The joystick and lift keypad of an electric wheelchair stand in front of the armrest pad. Something must carry them there, on the right or left as the user prefers.

Distances run forward from the armrest's rear datum; the mounting plane is the underside of the pad's metal strip.
- Strip: ends at 409 mm, with M5 threads at 352 and 388 on its centre line.
- The armrest's own bar, below the strip, ends at 332 mm.
- Keypad: 76 × 34 mm, centred at 458, screws of 4.2 mm at 432 and 484; its wires leave downward at 458. Its case is open below, with walls 2 mm thick.
- Joystick: foot 30 mm wide, M5 threads at 546 and 578.
- Both stand on the mounting plane.
- Someone may press 200 N down at 602 mm.
- 300 a year, wiped daily.

Everything sits on one plane and one centre line, so a flat bar is enough. It runs from 338 to 588 mm, which leaves 6 mm to the armrest's bar, and is 34 mm wide like the keypad. Being symmetrical about its centre line, it fits under either armrest.

At 30 mm, the width of the joystick's foot, the bar would be too narrow for the keypad: the case's long walls stand 15 to 17 mm from the centre line, just outside it, and a wet cloth could push water in along them. At 34 mm the bar closes the case: each long wall rests on it with 1.5 of its 2 mm, up to the bar's broken edge.

The push on the joystick sets the thickness. At the front mounting screw the moment is 200 × 0.214 = 43 N m. With the 5.5 mm hole and the broken edges taken off, 9.53 mm plate sees 42,800 / 427 = 100 MPa, about two fifths of what 6061-T6 yields at. A 6 mm plate would see 254 MPa, more than the 240 that the alloy is sure to bear, and could stay bent.

A 10 mm hole under the keypad passes the wires. There the moment is smaller, and the stress is 80 MPa.

Outline and holes are laser-cut in one pass. All holes are clearance holes, so nothing needs tapping or reaming, and the corners are rounded to 6 mm for the hand. The cut leaves every edge sharp, though, so all are then broken by 0.5 mm, above all round the 10 mm hole, where the keys' thin wires bend over the edge.

The model, in build123d:

```python
"""Control bracket. Carries lift keypad and joystick; it fits under either armrest.

x runs forward from the armrest's rear datum. z = 0 is the bar's underside; its top, z = 9.53, lies on the mounting plane.
"""

import math
from build123d import *

CLEAR = {3: 3.4, 4: 4.5, 5: 5.5, 6: 6.6, 8: 9, 10: 11}
PLATE = 9.53


def polar(radius, angle, about=(0, 0)):
    return about[0] + radius * math.cos(math.radians(angle)), about[1] + radius * math.sin(math.radians(angle))


def turned(point, angle, about=(0, 0)):
    return polar(point[1], angle + 90, polar(point[0], angle, about))


def heading(start, end):
    return math.degrees(math.atan2(end[1] - start[1], end[0] - start[0]))


STRIP_T = PLATE
BRACKET_BOLTS, CONTROL_L, CONTROL_W, CONTROL_FROM = (352, 388), 250, 34, 338  # as wide as the keypad, whose case it closes from below
EDGE_BREAK = 0.5  # for the hand, and for the keys' wires in their hole
KEYPAD_AT = 458
KEYPAD_BOLT = 52
JOYSTICK_AT, JOYSTICK_BOLTS = 562, (-16, 16)


def rounded(corners):
    """A face inside the corners (x, y, radius); a corner without a radius is sharp."""
    if sum(a[0] * b[1] - a[1] * b[0] for a, b in zip(corners, [*corners[1:], corners[0]])) < 0:
        corners = corners[::-1]
    points, edges, ends = [Vector(c[0], c[1]) for c in corners], [], []
    for k, corner in enumerate(corners):
        here, radius = points[k], corner[2] if len(corner) > 2 else 0
        back, on = (points[k - 1] - here).normalized(), (points[(k + 1) % len(points)] - here).normalized()
        half = math.radians(back.get_angle(on)) / 2
        reach = radius / math.tan(half)
        ends.append((here + back * reach, here + on * reach))
        if radius:
            edges.append(Edge.make_three_point_arc(ends[-1][0], here + (back + on).normalized() * (radius / math.sin(half) - radius), ends[-1][1]))
    edges += [Edge.make_line(a[1], b[0]) for a, b in zip(ends, ends[1:] + ends[:1]) if (a[1] - b[0]).length > 1e-6]
    face = Face(Wire(edges))
    return face if face.normal_at().Z > 0 else -face


def window(start, end, width, radius):
    """A rectangular window from edge to edge, with round corners."""
    length = math.dist(start, end)
    return rounded([(*turned(c, heading(start, end), start), radius) for c in ((0, -width / 2), (length, -width / 2), (length, width / 2), (0, width / 2))])


def discs(centres, diameter):
    return [Face(Wire.make_circle(diameter / 2, Plane((*c, 0)))) for c in centres]


KEYPAD_BOLTS = [(KEYPAD_AT + x, 0) for x in (-KEYPAD_BOLT / 2, KEYPAD_BOLT / 2)]

with BuildPart() as bracket:
    with BuildSketch():
        add(window((CONTROL_FROM, 0), (CONTROL_FROM + CONTROL_L, 0), CONTROL_W, 6))
        add(discs([(x, 0) for x in BRACKET_BOLTS] + [(JOYSTICK_AT + x, 0) for x in JOYSTICK_BOLTS], CLEAR[5]), mode=Mode.SUBTRACT)
        add(discs(KEYPAD_BOLTS, CLEAR[4]) + discs([(KEYPAD_AT, 0)], 10), mode=Mode.SUBTRACT)
    extrude(amount=STRIP_T)
    chamfer(bracket.faces().sort_by(Axis.Z)[0].edges() + bracket.faces().sort_by(Axis.Z)[-1].edges(), EDGE_BREAK)

result = bracket.part
```
